The fitters have to time two pump rotors whose lobes clear by 0.2 mm at 32 mm radius, which is 0.36°. A key alone can't do that. We want a carrier on which the driven gear can be turned freely and then locked.

From the shaft's shoulder, going back:
- Shaft: 21.98 mm, key 6 mm wide and 2.5 mm proud from 1.5 to 21.5 mm; M20 × 1 thread from 25 mm, with a nut 32 mm across.
- Gear: a plain toothed ring, 48 mm bore, from 6 to 26 mm.
- Clamp ring behind the gear: 33 mm bore, 56 mm outside, 9 mm thick, six holes on a 40 mm circle for M4 × 16 screws at 2.7 N m.

A bearing nut ends 2 mm in front of the shoulder. The housing is 73 mm across. The lock must hold 40 N m in both directions, in oil. Yearly need: 300.

The gear needs a round seat to turn on and a face to be squeezed against. The seat is 47.98 mm, which lets the 48 mm bore turn but keeps it central. The face is a flange 56 mm across and 6 mm thick, which also puts the gear at its station.

The sleeve is 25.5 mm long. It ends 0.5 mm short of the gear's rear face, so the ring presses on the gear and not on the sleeve. It also covers the first 0.5 mm of thread, so the shaft nut can clamp it.

Six M4 holes, 10 mm deep, take 6.5 mm of each screw. A screw pulls 2.7 / (0.2 × 0.004) = 3.4 kN, so six pull 20 kN. Friction at the flange alone holds 0.12 × 20,000 × 0.026 = 62 N m, above the 40 asked.

The gear moves on it only during timing, so plain C45 serves without hardening. It is turned, drilled and tapped, and its keyway is broached.

The model, in FreeCAD:

```python
"""Timing sleeve. Keyed to the lay shaft; its gear is turned on it until the lobes clear, then clamped."""

import math

import FreeCAD as App
import Part
from FreeCAD import Vector

G18, G12 = 9.73, 20.96  # ISO 228 G1/8 and G1/2
TAPS = {4: (0.7, 3.3), 6: (1, 5), 8: (1.25, 6.8), 10: (1.5, 8.5), G18: (0.907, 8.8), G12: (1.814, 19)}  # pitch, tap drill
HUB_L = 26
GEAR_W = 20
SLEEVE_BORE = 22
SLEEVE_D = 48
SLEEVE_L = HUB_L - 0.5
RING_D = 56
RING_PCD = 40
SLEEVE_TAP = 10
RING_SCREWS = [
    (RING_PCD / 2 * math.cos(math.radians(a)), RING_PCD / 2 * math.sin(math.radians(a)))
    for a in range(30, 390, 60)
]
SLEEVE_KEY = (6, 6, 20, 3.5)
SLEEVE_KEYWAY = SLEEVE_BORE / 2 + 2.8
EASY = 0.02


def drill_depth(d, depth):
    return depth + 3 * TAPS[d][0]


def tapped(d, depth):
    """A blind tapped hole below z = 0, with its tap drill."""
    core, deep = TAPS[d][1], drill_depth(d, depth)
    thread = Part.makeCylinder(d / 2, depth, Vector(0, 0, -depth))
    drill = Part.makeCylinder(core / 2, deep, Vector(0, 0, -deep))
    point = Part.makeCone(0, core / 2, 0.3 * core, Vector(0, 0, -deep - 0.3 * core))
    return thread.multiFuse([drill, point]).removeSplitter()


def keyed_bore(d, key, reach, length):
    bore = Part.makeCylinder(d / 2, length)
    keyway = Part.makeBox(reach, key[0], length, Vector(0, -key[0] / 2, 0))
    return bore.fuse(keyway).removeSplitter()


sleeve = Part.makeCylinder(RING_D / 2, HUB_L - GEAR_W)
sleeve = sleeve.fuse(Part.makeCylinder((SLEEVE_D - EASY) / 2, SLEEVE_L)).removeSplitter()
sleeve = sleeve.cut(keyed_bore(SLEEVE_BORE, SLEEVE_KEY, SLEEVE_KEYWAY, SLEEVE_L))
screw_hole = tapped(4, SLEEVE_TAP)
for x, y in RING_SCREWS:
    sleeve = sleeve.cut(screw_hole.translated(Vector(x, y, SLEEVE_L)))

result = sleeve.removeSplitter()
Part.show(result)
```
